A toy robot runs on two of these, on hard indoor floors. Each goes round two equal sprockets whose axles are 100 mm apart.

The sprockets have 14 teeth. Their round rims have a radius of 29.9 mm. The teeth are 6.8 mm wide along the axle, 7.2 mm thick at a radius of 32.2 mm, and end at about 34.3 mm. Gears turn beside the track on the inner side, 9.4 mm from the teeth's middle plane, and must not be touched.

A six-year-old puts the track on and takes it off by hand. The pull is 13 N at worst. The maker's moulds have plain slides only, and handwork is dear. Supply 120,000 a year.

Separate links would have to be moulded and joined by hand, 28 to a track. One soft TPE loop needs no joining, stretches over the sprockets and, with treads on its rungs, grips the floor.

It is a ladder. Rungs 4.6 mm thick rest on the rim, so their middles run at 29.9 + 2.3 = 32.2 mm, which gives a pitch of 14.45 mm. Twenty-eight pitches make 404.6 mm, against 402.3 mm for a tight path. The upper run therefore sags by about 9 mm and the axles aren't loaded.

With plain round rungs, the sprockets' teeth would reach the floor. When a tooth points straight down, the rungs beside it would hold the axle at 32.2 × cos 12.9° + 2.3 = 33.7 mm, but the tooth reaches 34.3 mm, so the robot would stand on hard teeth and the track would lose its grip. Each rung therefore has a rounded tread on its outside, 1 mm higher than a plain rung (3.3 mm from the rung's middle). It holds the axle at 34.7 mm or more, and the teeth 0.4 mm clear of the floor.

Windows 7.4 mm wide leave the teeth 0.3 mm a side. At 14.4 mm overall, the track stays 2.2 mm clear of the gears.

The rails are 3.5 × 2.4 mm. At their 1.8 mm holes, 8.2 mm² remain, so 13 N gives 1.6 MPa. Shallow seams mark each pitch. The loop is moulded on a studded core inside four plain slides and lifted off the studs.

CAD program (CadQuery, mm):

```python
"""Track."""

from math import cos, radians, sin
import cadquery as cq

CELL = 10  # the robot's grid; the axles stand ten cells apart
PLATE_PITCH = 5 * CELL
LINKS = 28
TRACK_R = 32.2
TRACK_W, WINDOW_W, RAIL_T, RUNG, RAIL_HOLE = 14.4, 7.4, 2.4, 4.6, 1.8
TREAD = 1  # each rung stands so much further out, to keep the sprockets' teeth off the floor
KNUCKLE, SEAM_W, SEAM_DEPTH = 3, 0.5, 0.4  # a round bar through each rung joins the rails, and a seam in their outer sides marks each pitch
SAG = 21  # degrees by which the slack upper run leaves each sprocket
TRACK_START = 278.5  # degrees round the front sprocket, whose lowest point is at 270; the first rung lies as far past that point, along the floor


def rungs():
    """The rungs' middles: along the floor, round the rear sprocket, through the sag and round the front one."""
    leave = cq.Vector(PLATE_PITCH - TRACK_R * sin(radians(SAG)), TRACK_R * cos(radians(SAG)), 0)
    start, end = cq.Vector(-PLATE_PITCH, -TRACK_R, 0), cq.Vector(PLATE_PITCH, -TRACK_R, 0)
    floor = cq.Edge.makeLine(start, end)
    rear = cq.Edge.makeTangentArc(end, cq.Vector(1, 0, 0), leave)
    back = cq.Vector(-leave.x, leave.y, 0)
    sag = cq.Edge.makeTangentArc(leave, rear.tangentAt(1), back)
    front = cq.Edge.makeTangentArc(back, sag.tangentAt(1), start)
    run = sum(leg.Length() for leg in (floor, rear, sag, front))
    spots = []
    for k in range(LINKS):
        way = TRACK_R * radians(TRACK_START - 270) + k * run / LINKS
        for leg in (floor, rear, sag, front, floor):
            if way <= leg.Length():
                spots.append(leg.positionAt(way / leg.Length()))
                break
            way -= leg.Length()
    return spots


def treaded_rung():
    """A rung round z, with its tread toward -y, the outside of the loop."""
    width = WINDOW_W - 0.6
    return (
        cq.Workplane("XY", origin=(0, -TREAD / 2, -width / 2))
        .slot2D(TREAD + RUNG, RUNG, 90)
        .extrude(width)
    )


def link(length):
    """One pitch of the rails, from a rung's middle along +x, with the bar that joins them."""
    rail = (TRACK_W - WINDOW_W) / 2
    rails = (
        cq.Workplane("XZ", origin=(length / 2, RAIL_T / 2, 0))
        .rarray(1, TRACK_W - rail, 1, 2)
        .rect(length, rail)
        .extrude(RAIL_T)
        .rarray(0.4 * length, TRACK_W - rail, 2, 2)
        .circle(RAIL_HOLE / 2)
        .cutThruAll()
    )
    seams = (
        cq.Workplane("XY")
        .pushPoints([((KNUCKLE + SEAM_W) / 2 + 0.1, 0, side * TRACK_W / 2) for side in (1, -1)])
        .box(SEAM_W, KNUCKLE, 2 * SEAM_DEPTH)
    )
    return rails.union(cq.Workplane("XY").cylinder(TRACK_W, KNUCKLE / 2)).cut(seams)


def place(part, spot, along):
    """The part moved to a spot, with its x along the given direction."""
    return part.val().moved(cq.Plane(origin=spot, xDir=along, normal=(0, 0, 1)).location)


def make_track():
    spots = rungs()
    steps = [b - a for a, b in zip(spots, spots[1:] + spots[:1])]
    pitches = [place(link(step.Length), spot, step) for spot, step in zip(spots, steps)]
    rung = treaded_rung()
    treaded = [place(rung, spot, steps[k - 1] + steps[k]) for k, spot in enumerate(spots)]  # each tread points midway between its two pitches
    return cq.Workplane("XY").newObject([*pitches, *treaded]).combine()


result = make_track()
```
